A driver climbs the flat side of a heavy vehicle by three footholds cut through its 38.1 mm side plate. Each opening is 452 mm wide and 122 mm high, and their centres are 282 mm apart, one above the other. Behind each opening we need a pocket that stops the boot and closes off the frame behind it. An oil tank stands 167 mm behind the plate's inner face and must not be touched. Allow for 1.5 kN from one boot, and for scale, oil and wet soles; nine are needed a year.

The pocket only has to catch a boot, so one folded strip does it: a channel of 12.7 mm S235, laser cut and bent twice, with its open side welded to the back of the side plate. It is 110 mm deep, which leaves 57 mm to the tank. With the plate's own thickness, the toe has 38.1 + 97.3 = 135 mm.

Inside it is 146 mm high, 12 mm more than the opening above and below, so the boot stands on the plate's edge and the seams stay out of its way. At 492 mm it overlaps the opening by 20 mm at each end. The ends stay open, which saves two end plates but lets some dirt into the frame.

Even if the lower flange hung free, 1.5 kN at 110 mm would bend it with only 12 MPa.

The part in CadQuery (millimetres):

```python
"""Step pocket."""

import cadquery as cq

LIGHT = 12.7
BEND_R = 22  # inside radius on the brake
POCKET_W = 452
POCKET_H = 122
POCKET_D = 110


def block(width, depth, length, top, r):
    """A block hanging below y = top, with its two upper long edges rounded."""
    return (
        cq.Workplane("XY")
        .box(width, depth, length)
        .edges("|Z and >Y")
        .fillet(r)
        .translate((0, top - depth / 2, 0))
    )


def channel(width, depth, length, t, r):
    outer = block(width, depth, length, 0, r + t)
    inner = block(width - 2 * t, depth - t, length, -t, r)
    return outer.cut(inner)


pocket = channel(POCKET_H + 2 * LIGHT + 24, POCKET_D, POCKET_W + 40, LIGHT, BEND_R)

result = pocket
```
